- Lower arm of a 4 kg robot: turns on the base axis J1 and carries the shoulder J2. Datum: J1 at the floor; x forward, y left, z up.
- Output hub below: face at z 196.5, 44 mm spigot, M6 threads at (33, ±19), (−14, ±35), (−33, ±19).
- J2 runs across at x 100, z 320. Its reducer's fixed ring is 85 across, seated at y 59, with sixteen M4 threads on a 77 circle. Outboard: a 26 × 7 seal and a 24 × 6 bearing.
- J2 motor: 60 square, 104 long behind its face; belt centres 110.85, adjustable ±1.5.
- Between the cheeks swings a hub 110 wide, 59.5 in radius. It carries the upper arm on a flat 100 wide and 63 from J2, and swings 160° forward and 65° back from upright. The right cheek is separate and bolts on at y −56.
- A 12.5 mm striker stud at (51.3, 46.2) stops J1.
- Also inside: wires, four cells 14.5 × 33.5, a small board.
- Two covers: one over the belt, on the left cheek at y 77, with four M4 screws; one over the top rear of the box, on a seat that falls 35° rearward from x −5, z 303, with three.
- Peak torque 157 N m on either axis. 800 a year.

From solid this part would start as about 15 kg of aluminium, so at 800 a year it is sand-cast in A356 and machined on its joint faces.

It is a box with one cheek. The left cheek reaches forward to J2; the right side stays open, so the hub slides in with its reducer before the loose cheek closes it. The reducer ring sits 3 mm deep in the left cheek, whose web is 9 mm thick under the screws.

The motor lies inside the box, turned 39° to follow the belt. It enters by a 66 × 63 window, which leaves 3 mm each side along the belt: 1.5 for tensioning and 1.5 for casting scatter. Its rear end stops at y −36, 10 mm short of the far wall.

The floor is 8.5 mm thick under the six M6 heads. At 157 N m each screw must hold 157 / (6 × 0.038) = 690 N by friction. The striker has its own boss, 32 mm high with a hole 26 mm deep, and a raised block holds the cells.

The part in FreeCAD (millimetres):

```python
"""Arm 1."""

import math
import FreeCAD as App
import Part
from FreeCAD import Vector

SHOULDER_X, SHOULDER_Z = 100, 320
DRAFT = math.tan(math.radians(1.1))
STOCK, SKIM = 2, 1.5  # on cast faces that are machined, and on small seats
LEAD_IN = 0.4
BOND = 0.02
MARK_W, MARK_DEPTH = 3.4, 1.2  # the grooves that line up at a joint's zero
PITCH = {2.5: 0.45, 3: 0.5, 4: 0.7, 5: 0.8, 6: 1, 8: 1.25}
CLEAR = {2.5: 2.9, 3: 3.4, 4: 4.5, 5: 5.5, 6: 6.6, 8: 9}
BEARINGS = {"6901": (12, 24, 6)}
CENTRE = [(0, 0)]


def polar(radius, angle, centre=(0, 0)):
    return centre[0] + radius * math.cos(math.radians(angle)), centre[1] + radius * math.sin(math.radians(angle))


def bolt_circle(d, count, centre=(0, 0)):
    return [polar(d / 2, 360 * (k + 0.5) / count, centre) for k in range(count)]


def turned(spots, angle, centre=(0, 0)):
    """Spots or corners turned about the origin, then moved to centre."""
    return [(*polar(b, angle + 90, polar(a, angle, centre)), *rest) for a, b, *rest in spots]


def both(half):
    """Spots or corners, and their mirror images across the first axis."""
    return [*half, *((a, -b, *rest) for a, b, *rest in half[::-1] if b)]


def rounded(corners):
    """An outline from corners (a, b, radius), anticlockwise. An outline lists the circles that it wraps; a hollow one has a negative radius."""
    circles = []
    for before, (a, b, r), after in zip(corners[-1:] + corners[:-1], corners, corners[1:] + corners[:1]):
        come, go = math.atan2(b - before[1], a - before[0]), math.atan2(after[1] - b, after[0] - a)
        turn = (go - come + math.pi) % (2 * math.pi) - math.pi
        r = math.copysign(r, turn)
        circle = (*polar(r / math.cos(turn / 2), math.degrees(come + turn / 2) + 90, (a, b)), r)
        if all(math.dist(circle, other) > 1e-6 for other in circles):
            circles.append(circle)
    return circles


def oblong(a0, a1, b0, b1, r=0):
    return rounded([(a0, b0, r), (a1, b0, r), (a1, b1, r), (a0, b1, r)])


def wire(outline, inset=0):
    """The lines and arcs of an outline."""
    if len(outline) == 1:
        a, b, r = outline[0]
        return Part.Wire([Part.makeCircle(r - inset, Vector(a, b, 0))])
    pairs = list(zip(outline, outline[1:] + outline[:1]))
    normals = [math.degrees(math.atan2(q[1] - p[1], q[0] - p[0]) - math.acos((p[2] - q[2]) / math.dist(p[:2], q[:2]))) for p, q in pairs]
    edges = []
    for (p, q), start, end in zip(pairs, normals[-1:] + normals[:-1], normals):
        r = p[2] - inset
        sweep = (end - start) % 360 if p[2] > 0 else -((start - end) % 360)
        if r:
            edges.append(Part.Arc(*(Vector(*polar(r, start + sweep * f, p), 0) for f in (0, 0.5, 1))).toShape())
        edges.append(Part.LineSegment(Vector(*polar(r, end, p), 0), Vector(*polar(q[2] - inset, end, q), 0)).toShape())
    return Part.Wire(edges)


class Side:
    """A face of a piece. Spots on it are the piece's other two coordinates."""

    def __init__(self, plane, sign):
        self.plane = plane
        self.sign = sign
        self.way = plane.Rotation.multVec(Vector(0, 0, sign))

    def lifted(self, height):
        return Side(App.Placement(self.plane.Base + self.way * height, self.plane.Rotation), self.sign)

    def frame(self, spot):
        axis = Vector(0, 0, 1) if self.sign > 0 else Vector(0, 1, 0)
        return self.plane * App.Placement(Vector(spot[0], spot[1], 0), App.Rotation(axis, 180))


def side(way, level):
    if way[1] == "Y":
        plane = App.Placement(Vector(0, level, 0), App.Rotation(Vector(1, 0, 0), 90))
    else:
        plane = App.Placement(Vector(0, 0, level), App.Rotation())
    return Side(plane, 1 if way in ("-Y", "+Z") else -1)


def prism(axis, outline, *levels):
    """A solid along an axis through levels; (level, inset) draws the outline in, for draft or a bevel."""
    levels = [v if isinstance(v, tuple) else (v, 0) for v in levels]
    wires = [wire(outline, inset).transformed(side("+" + axis, level).plane.toMatrix()) for level, inset in levels]
    if levels[0][1] == levels[1][1]:
        return Part.Face(wires[0]).extrude(side("+" + axis, 0).way * (levels[1][0] - levels[0][0]))
    return Part.makeLoft(wires, True, True)


def drafted(axis, outline, start, end, inset=0, slope=DRAFT):
    """A prism that narrows from its start."""
    return prism(axis, outline, (start, inset), (end, inset + slope * abs(end - start)))


def faceted(facets, wall=0):
    """The solid behind all facets (point, outward direction), each set back by wall."""
    solid = Part.makeBox(1000, 1000, 1000, Vector(-500, -500, -500))
    for point, out in facets:
        beyond = Part.makeBox(2000, 2000, 2000, Vector(-1000, -1000, -wall))
        beyond = beyond.transformed(App.Placement(Vector(*point), App.Rotation(Vector(0, 0, 1), Vector(*out))).toMatrix())
        solid = solid.cut(beyond)
    return solid


def revolved(profile, frame):
    """A solid of revolution from (radius, height) corners."""
    points = [Vector(r, 0, z) for r, z in profile]
    solid = Part.Face(Part.makePolygon(points + points[:1])).revolve(Vector(0, 0, 0), Vector(0, 0, 1), 360)
    return solid.transformed(frame.toMatrix())


# Holes run down from their side by depth. Spot faces, seats, spigots, pockets and faces have their floor on it and clear depth above.
POINT = math.tan(math.radians(20))  # of a 140 degree drill


def drill(on, spots, d, depth):
    r = d / 2
    profile = [(0, 0), (r, 0), (r, -depth), (0, -depth - POINT * r)]
    return [revolved(profile, on.frame(spot)) for spot in spots]


def piloted(on, spots, size, depth, d, deep):
    """Holes that are started by a drill of diameter d and full depth deep."""
    r = size / 2
    profile = [(0, 0), (r, 0), (r, -depth), (d / 2, -depth), (d / 2, -deep), (0, -deep - POINT * d / 2)]
    return [revolved(profile, on.frame(spot)) for spot in spots]


def tap(on, spots, m, depth):
    return piloted(on, spots, m, depth, round(m - PITCH[m], 2), depth + 2 * PITCH[m])


def ream(on, spots, d, depth):
    return piloted(on, spots, d, depth, d - 0.2, depth + 1)


def spot_face(on, spots, d, depth):
    r = d / 2
    return [revolved([(0, 0), (r, 0), (r, depth), (0, depth)], on.frame(spot)) for spot in spots]


def seat(on, spots, d, depth):
    r = d / 2
    profile = [(0, 0), (r, 0), (r, depth - LEAD_IN), (r + LEAD_IN, depth), (0, depth)]
    return [revolved(profile, on.frame(spot)) for spot in spots]


def spigot(on, spots, size, depth):
    """Size is its own and the cleared diameter."""
    inner, outer = (d / 2 for d in size)
    profile = [(inner, 0), (outer, 0), (outer, depth), (inner, depth)]
    return [revolved(profile, on.frame(spot)) for spot in spots]


def pocket(on, outline, depth):
    return [Part.Face(wire(outline).transformed(on.plane.toMatrix())).extrude(on.way * depth)]


face = pocket


def bond_seat(bearing):
    return BEARINGS[bearing][1] + BOND


def tap_through(on, spots, m, wall):
    return tap(on, spots, m, wall + 2.2 * PITCH[m])


def zero_mark(on, radius, angle, length, centre=(0, 0)):
    """A groove along a round face, milled from its end."""
    r = MARK_W / 2
    return pocket(on.lifted(-length), [(*polar(radius + r - MARK_DEPTH + out, angle, centre), r) for out in (0, 3)], length)


SPLINE_D, SPLINE_HOLES = 85, bolt_circle(77, 16)


def belt_centres(pitch, teeth, joint_teeth, motor_teeth):
    free = pitch * (teeth - (joint_teeth + motor_teeth) / 2)
    return (free + math.sqrt(free ** 2 - 8 * ((joint_teeth - motor_teeth) * pitch / (2 * math.pi)) ** 2)) / 4


J2_CENTRES = belt_centres(3, 120, 52, 40)
J2_PLATE_SCREWS = [(-9, 37), (-9, -37), (38, 0)]
ARM1_BOTTOM = 196.5
HUB_SCREWS = both([(33, 19), (-14, 35), (-33, 19)])
J1_STRIKER = polar(69, 42)
STUD_D = 12.5
STRIKER_SHANK = 26
HUB_PILOT = 44
ARM1_HALF = 56
CHEEK_Y = 77
CHEEK_RIM = 4.5
CHEEK_FLOOR = 68
J2_AT, LOBE_AT, J2_LOBE_R, LOWER_LOBE_R = (SHOULDER_X, SHOULDER_Z), (11, 248), 57, 51
LOBE_SPAN = math.dist(J2_AT, LOBE_AT)
LOBE_WAY = math.degrees(math.atan2(LOBE_AT[1] - J2_AT[1], LOBE_AT[0] - J2_AT[0]))
LOBES = [(0, 0, J2_LOBE_R), (63, -78, -36), (LOBE_SPAN, 0, LOWER_LOBE_R), (63, 78, -36)]  # about J2, with x toward the motor
LOBE_SCREWS = [(0, 50, 90), (0, -50, -90), (119, 44, 85), (119, -44, -85)]
ARM1_PROFILE = [(-80, ARM1_BOTTOM - 4, 3), (61, ARM1_BOTTOM - 4, 3), (61, 263, 8), (52, 277, 8), (20, 298, 30), (-1, 303.5, 8), (-80, 303.5, 3)]
ARM1_FLOOR = 205
MARK_RECESS_X, MARK_RECESS_HALF, MARK_RECESS_H = 57, 11, 33  # in the front of arm 1, round the zero mark of J1
ARM1_CORNERS = [((-60, ARM1_HALF, 0), (-31, 20, 0)), ((-60, -ARM1_HALF, 0), (-31, -20, 0))]
SPLIT_ANGLE = 35
SPLIT = Side(App.Placement(Vector(-5, 0, 303), App.Rotation(Vector(0, 1, 0), -SPLIT_ANGLE)), 1)  # the top cover's seat
TOP_SCREWS = [(-26, 47, 90), (-26, -47, -90), (-82, 0, 180)]
J2_SEAT = 59
J2_MOTOR_AT = polar(J2_CENTRES, LOBE_WAY, J2_AT)
ARM1_PLATE_SCREWS = both([(76, 9), (84, 30), (102, 36)])  # about J2
ARM1_PLATE_PINS = [(126, 28)]
ARM1_WINDOW = [(127, -20.5, 19), (137, -8, 19)]
CELLS = [(-37, -37.5), (-54, -37), (-47.5, -21), (-64.5, -23)]
CELL_FLOOR = 203
CELL_BLOCK = 222
CELL_SCREWS = [(-45.3, -31.3), (-55.4, -27.1)]
ARM1_ACCESSORY_HOLES = [(-48, 213), (-48, 253)]
BOARD_AT = (-52, 14)
BOARD_HOLES = [(9.5, -17.5), (-9.5, 17.5)]
POSTS, ARM1_TIE = turned(BOARD_HOLES, 0, BOARD_AT), (-21, 21)


def on_arm1(spots):
    return turned(spots, LOBE_WAY, J2_AT)


def dish(outline, bosses, floor, top, rim=CHEEK_RIM):
    """The hollow of a cheek, less its bosses (a, b, radius, way to the rim)."""
    hollow = drafted("Y", outline, top, floor, rim, 2 * DRAFT)
    hollow = hollow.makeFillet(2, [e for e in hollow.Edges if all(abs(v.Y - floor) < 1e-3 for v in e.Vertexes)])
    for a, b, r, way in bosses:
        boss = drafted("Y", [(a, b, r)], top, floor, slope=-2 * DRAFT)
        # the seam of the boss lies in the rim
        hollow = hollow.cut(boss.rotated(Vector(a, 0, b), Vector(0, -1, 0), LOBE_WAY + way))
    return hollow


def arm1_skin():
    skin = drafted("Y", rounded(ARM1_PROFILE), ARM1_HALF, -ARM1_HALF - STOCK)
    skin = skin.common(faceted([*ARM1_CORNERS, (SPLIT.lifted(1.5).plane.Base, SPLIT.way)]))
    skin = skin.fuse(drafted("Y", on_arm1(LOBES), ARM1_HALF, CHEEK_Y + STOCK)).removeSplitter()
    bosses = on_arm1([(0, 0, 21, 0), *((a, b, 5, way) for a, b, way in LOBE_SCREWS)])
    return skin.cut(dish(on_arm1(LOBES), bosses, CHEEK_FLOOR + SKIM, CHEEK_Y + STOCK))


J2_MOTOR_WINDOW = turned(oblong(-33, 33, -31.5, 31.5, 6), LOBE_WAY, J2_MOTOR_AT)


def arm1_room():
    room = prism("Y", rounded([(-74, ARM1_FLOOR + SKIM, 3), (54.5, ARM1_FLOOR + SKIM, 3), (54.5, 261, 4), (47, 272.5, 4), (17.5, 292, 20), (-8, 298, 0), (-14, 306, 0), (-74, 270, 0)]), -46, 50)
    room = room.common(faceted(ARM1_CORNERS, 5))
    room = room.cut(prism("Z", rounded([(-80, -56, 0), (-22, -56, 0), (-22, -33, 4), (-42, -10.5, 4), (-80, -10.5, 0)]), ARM1_FLOOR, CELL_BLOCK))  # block for the cells
    room = room.cut(prism("Z", turned(oblong(-12, 20, -12, 20, 12), 0, J1_STRIKER), ARM1_FLOOR, ARM1_BOTTOM + STRIKER_SHANK + 6))  # boss for the striker
    room = room.cut(prism("Z", oblong(MARK_RECESS_X - 5, 70, -16, 16, 4), ARM1_FLOOR, ARM1_BOTTOM + MARK_RECESS_H + 3))
    for a, b, way in TOP_SCREWS:
        boss = prism("Z", [(a, b, 5.5), (*polar(12, way, (a, b)), 5.5)], -12, 5)
        room = room.cut(boss.transformed(SPLIT.plane.toMatrix()))
    room = room.fuse(prism("Y", J2_MOTOR_WINDOW, 45, CHEEK_FLOOR + SKIM)).removeSplitter()
    return room.fuse(prism("Y", on_arm1(ARM1_WINDOW), -ARM1_HALF - STOCK, -40)).removeSplitter()


ARM1_CUTS = {
    "hub face": face(side("-Z", ARM1_BOTTOM), oblong(-83, 64, -60, 58), 4),
    "hub pilot": seat(side("-Z", ARM1_FLOOR + 2), CENTRE, HUB_PILOT, ARM1_FLOOR + 2 - ARM1_BOTTOM),
    "hub screws": drill(side("-Z", ARM1_BOTTOM), HUB_SCREWS, CLEAR[6], 11),
    "posts": tap_through(side("-Z", ARM1_BOTTOM), POSTS, 3, 10),
    "tie plate": tap_through(side("-Z", ARM1_BOTTOM), [ARM1_TIE], 4, 10),
    "striker": ream(side("-Z", ARM1_BOTTOM), [J1_STRIKER], STUD_D, STRIKER_SHANK),
    "mark recess": pocket(side("-Z", ARM1_BOTTOM + MARK_RECESS_H), oblong(MARK_RECESS_X, 76, -MARK_RECESS_HALF, MARK_RECESS_HALF, 5.2), MARK_RECESS_H),
    "zero mark of J1": zero_mark(side("-Z", ARM1_BOTTOM), MARK_RECESS_X, 0, 10),
    "cover seat": face(side("+Y", CHEEK_Y), oblong(-43, 160, 194, 380), STOCK),
    "spline screw seat": spigot(side("+Y", CHEEK_FLOOR), [J2_AT], (54, 87), 2),
    "motor slide": pocket(side("+Y", CHEEK_FLOOR), turned(rounded(both([(48, 8, 4), (31, 31.5, 4), (4.5, 31.5, 2), (-1, 43.5, 4), (-18, 43.5, 4), (-32.5, 30, 4)])), LOBE_WAY, J2_MOTOR_AT), 9),
    "input bearing": seat(side("+Y", CHEEK_Y - 7), [J2_AT], bond_seat("6901"), 7),
    "input shaft": drill(side("+Y", CHEEK_Y - 7), [J2_AT], 20, 15),
    "spline screws": drill(side("+Y", CHEEK_FLOOR), turned(SPLINE_HOLES, 0, J2_AT), CLEAR[4], 10),
    "motor plate screws": tap(side("+Y", CHEEK_FLOOR), turned(J2_PLATE_SCREWS, LOBE_WAY, J2_MOTOR_AT), 4, 14.5),
    "cover screws": tap(side("+Y", CHEEK_Y), on_arm1(LOBE_SCREWS), 4, 10),
    "accessory holes": tap_through(side("+Y", ARM1_HALF), ARM1_ACCESSORY_HOLES, 4, 6),
    "plate seat": face(side("-Y", -ARM1_HALF), oblong(-64, 64, 194, 306), STOCK),
    "plate screws": tap_through(side("-Y", -ARM1_HALF), on_arm1(ARM1_PLATE_SCREWS), 4, 8),
    "plate pins": ream(side("-Y", -ARM1_HALF), on_arm1(ARM1_PLATE_PINS), 4, 5),
    "circular spline": seat(side("-Y", J2_SEAT), [J2_AT], SPLINE_D, J2_SEAT - ARM1_HALF),
    "shaft seal": seat(side("-Y", J2_SEAT + 7), [J2_AT], 26, 7),
    "zero mark of J2": zero_mark(side("-Y", ARM1_HALF), J2_LOBE_R, 0, 6, J2_AT),
    "hub screw seats": spot_face(side("+Z", ARM1_FLOOR), HUB_SCREWS, 12, 99),
    "post seats": spot_face(side("+Z", ARM1_FLOOR), POSTS, 12, 2),
    "cell pockets": spot_face(side("+Z", CELL_FLOOR), CELLS, 15, 20),
    "cell clamps": tap(side("+Z", CELL_BLOCK), CELL_SCREWS, 3, 10),
    "top cover seat": pocket(SPLIT, oblong(-108, 14, -70, ARM1_HALF - 0.3, 11), 2),
    "top cover screws": tap(SPLIT, TOP_SCREWS, 4, 8.5)}

piece = arm1_skin().cut(arm1_room())
for solids in ARM1_CUTS.values():
    piece = piece.cut(solids)

result = piece.removeSplitter()
Part.show(result)
```
